This bracket holds the driven end of a ball screw and stops the carriage at that end. Zero is the beam's top on its centreline, at the stop face, with y toward the motor.

The screw axis is at z = 29. Two angular contact bearings, 10 × 22 × 6 mm, sit back to back. Their outer faces are at y = -2.5 and y = 11, and a locknut draws the inner rings together. The beam is 40 mm wide, with four M4 threads 6.6 mm deep at x = ±12, y = 15 and 26. Two ribs 1.5 mm high stand on it, from x = 6 to 8 and from -6.15 to -8. The rib face at x = 6 sets the line.

A 30 mm coupling turns about the axis from y = 15 on. A tool plate may pass at z = 49. The nut's screw heads strike the stop face on a 38 mm circle.

Axial load is 680 N at stall and an estimated 2.4 kN in a blow. Yearly need: 1,200.

I make it an L, because the coupling leaves only 14 mm of height behind the bearings. The foot is 9 mm thick, 5 mm below the coupling, and its M4 heads are sunk 4.4 mm so that nothing stands up there.

The upright is also 9 mm thick. A 2.4 kN blow acts 24.5 mm above the foot's middle and bends it most at the front screws, where 20.5 mm of its width is whole: 2,400 × 24.5 / (20.5 × 9² / 6) = 212 MPa, which 6061-T6 takes. The upright ends at z = 42, under the tool plate.

The bearings sit in seats 3.5 and 4 mm deep, against a 1.5 mm web of the bracket itself. The web's 19.5 mm hole leaves a shoulder for the outer rings only, so no spacer is needed. The seats are 21.99 mm, a light fit, since the preload holds the rings against the web. Milling both seats in one set-up keeps them in line.

Two grooves, 2.6 mm wide and 2 mm deep, clear the ribs and leave a 12 mm tongue, which is pushed against the rib at x = 6.

The part in FreeCAD (millimetres):

```python
"""Support bracket. y = 0 is the stop face, z = 0 stands on the beam."""

import FreeCAD as App
import Part
from FreeCAD import Vector

AXIS_H = 49                                         # screw axis
EDGE, CORNER_R = 0.5, 1                             # a seat's lead-in unless another is given; corners in plan
PRESS = 0.02
LEAD_IN = 0.3                                       # chamfer at the mouth of each bearing seat
M4_CLEAR, M4_CBORE = 4.5, 7.5
M4_SINK = 4.4
BEAM_W, BEAM_H = 40, 20
RAIL_W = 12
B7900_D = 22                                        # angular contact, two back to back
SUPPORT_H, SUPPORT_L, SUPPORT_T, SUPPORT_FOOT_T, SUPPORT_R = 42, 32, 9, 9, 2
SUPPORT_HOLES = [(x, y) for x in (-12, 12) for y in (15, 26)]
SUPPORT_SEATS = (3.5, 4)                            # the bearings' depths, on the screw's and on the motor's side
SHOULDER_D = 19.5                                   # the web between the outer rings
SUPPORT_SEAT_D = B7900_D - PRESS / 2                # a light fit: the preload holds the rings against the web
GROOVE_W, GROOVE_H = 2.6, 2                         # over the beam's ribs; the tongue between them is RAIL_W wide and lies between the ribs


def sunk_hole(clear, cbore, sink, depth, pos):
    down = Vector(0, 0, -1)
    hole = Part.makeCylinder(clear / 2, depth, pos, down)
    return hole.fuse(Part.makeCylinder(cbore / 2, sink, pos, down))


def seat(d, depth, pos, direction, edge=EDGE):
    """A bore with its lead-in."""
    bore = Part.makeCylinder(d / 2, depth, pos, direction)
    return bore.fuse(Part.makeCone(d / 2 + edge, d / 2, edge, pos, direction))


block = Part.makeBox(BEAM_W, SUPPORT_L, SUPPORT_H, Vector(-BEAM_W / 2, 0, 0))

# corners in plan
upright = [e for e in block.Edges if e.BoundBox.ZLength > SUPPORT_H / 2]
part = block.makeFillet(CORNER_R, upright)
part = part.cut(Part.makeBox(BEAM_W, SUPPORT_L, SUPPORT_H,
                             Vector(-BEAM_W / 2, SUPPORT_T, SUPPORT_FOOT_T)))

# top corners, seen from the front
top = [e for e in block.Edges
       if e.BoundBox.YLength > SUPPORT_L / 2 and e.CenterOfMass.z > SUPPORT_H / 2]
part = part.common(block.makeFillet(SUPPORT_R, top))

for x in (-(RAIL_W + GROOVE_W) / 2, (RAIL_W + GROOVE_W) / 2):
    part = part.cut(Part.makeBox(GROOVE_W, SUPPORT_L, GROOVE_H, Vector(x - GROOVE_W / 2, 0, 0)))

for y, turn, depth in zip((0, SUPPORT_T), (1, -1), SUPPORT_SEATS):
    part = part.cut(seat(SUPPORT_SEAT_D, depth, Vector(0, y, AXIS_H - BEAM_H),
                         Vector(0, turn, 0), LEAD_IN))      # 7900 bearings
part = part.cut(Part.makeCylinder(SHOULDER_D / 2, SUPPORT_T,
                                  Vector(0, 0, AXIS_H - BEAM_H), Vector(0, 1, 0)))

for x, y in SUPPORT_HOLES:
    part = part.cut(sunk_hole(M4_CLEAR, M4_CBORE, M4_SINK, SUPPORT_FOOT_T,
                              Vector(x, y, SUPPORT_FOOT_T)))

result = part.removeSplitter()
Part.show(result)
```
